- Carries the piston's force to the cross pin that drives two gripper jaws. Dimensions in mm, rearward from that pin's axis.
- Cross pin: hardened, 2.5 m6 x 6, held firmly at its middle.
- The jaws' blades leave a 2.2 gap around the mid-plane and reach 4.3 back. The body's front face is 3.3 ahead.
- Guide: 4.98 bore from 8.0 to 12.5, followed by a lip seal for a 5 mm rod. Stroke 3.6 rearward.
- Piston parts: 3.5 bore, stacked from 17.2 to 24.2, sealed inside by a 3.5 x 1 O-ring and held by an M3 nut 2.4 high.
- Nothing may reach beyond 27.7.
- Load: 79 N push, 65 N pull, 21 N sideways. All of it may act on one end of the cross pin.
- Air may carry some moisture.
- 3,000 a year.

Moist air and a rubbing seal call for stainless steel, and 303 turns and threads easily.

The sliding length is ground to 4.95 mm, 0.03 mm under the guide. Two flats leave a 2 mm tongue, 0.1 mm clear of each blade. They run 4.5 mm back, just past the blades' reach. The cross hole is 2.48 mm, so the pin presses in, and a countersink starts it straight.

With all the push on one end of the pin, about 2.05 mm off centre, the tongue behind the hole bends at about 79 x 2.05 / (4.95 x 2² / 6) = 49 MPa, which is low.

At 17.2 mm a shoulder locates the piston parts on a 3.47 mm spigot. The M3 thread begins at 23.7 mm, behind a relief and 0.5 mm inside the stack, so the nut can clamp fully. The rod ends at 27.2 mm, 0.5 mm short of the limit.

CAD program (CadQuery, mm):

```python
"""Piston rod."""

import cadquery as cq

ANODISE = 0.02
M3 = 3
EDGE_BREAK = 0.2
LEAD_IN = 0.3
ROD_D, ROD_PLAY = 5, 0.03
TONGUE_T = 2
TONGUE_FRONT = 2.8
TONGUE_ROOT = 4.5
ROD_SHOULDER, SPIGOT_D, SPIGOT_L, RELIEF_D, RELIEF_L, THREAD_L = 17.2, 3.5, 5.5, 2.3, 1, 3.5
CROSS_PIN_D = 2.5
CROSS_PIN_PRESS = 0.02
TRACK_D = ROD_D - ROD_PLAY - ANODISE
SPIGOT_END = ROD_SHOULDER + SPIGOT_L
ROD_END = SPIGOT_END + RELIEF_L + THREAD_L

track_r = TRACK_D / 2
spigot_r = (SPIGOT_D - ROD_PLAY) / 2
profile = [
    (-TONGUE_FRONT, 0),
    (-TONGUE_FRONT, track_r - LEAD_IN),
    (-TONGUE_FRONT + LEAD_IN, track_r),
    (ROD_SHOULDER - LEAD_IN, track_r),
    (ROD_SHOULDER, track_r - LEAD_IN),
    (ROD_SHOULDER, spigot_r),
    (SPIGOT_END - LEAD_IN, spigot_r),
    (SPIGOT_END, spigot_r - LEAD_IN),
    (SPIGOT_END, RELIEF_D / 2),
    (SPIGOT_END + RELIEF_L, RELIEF_D / 2),
    (SPIGOT_END + RELIEF_L, M3 / 2),
    (ROD_END - LEAD_IN, M3 / 2),
    (ROD_END, M3 / 2 - LEAD_IN),
    (ROD_END, 0),
]
rod = cq.Workplane("XY").polyline(profile).close().revolve(360, (0, 0, 0), (1, 0, 0))

# Two flats leave the tongue, which seats the cross pin
flats = (
    cq.Workplane("XY")
    .pushPoints([(-TONGUE_FRONT, 0, side * (TONGUE_T + ROD_D) / 2) for side in (-1, 1)])
    .box(TONGUE_FRONT + TONGUE_ROOT, ROD_D, ROD_D, centered=(False, True, True))
)
rod = (
    rod.cut(flats)
    .copyWorkplane(cq.Workplane("XY", origin=(0, 0, TONGUE_T / 2)))
    .cskHole(CROSS_PIN_D - CROSS_PIN_PRESS, CROSS_PIN_D + 2 * EDGE_BREAK, 90)
)

result = rod
```
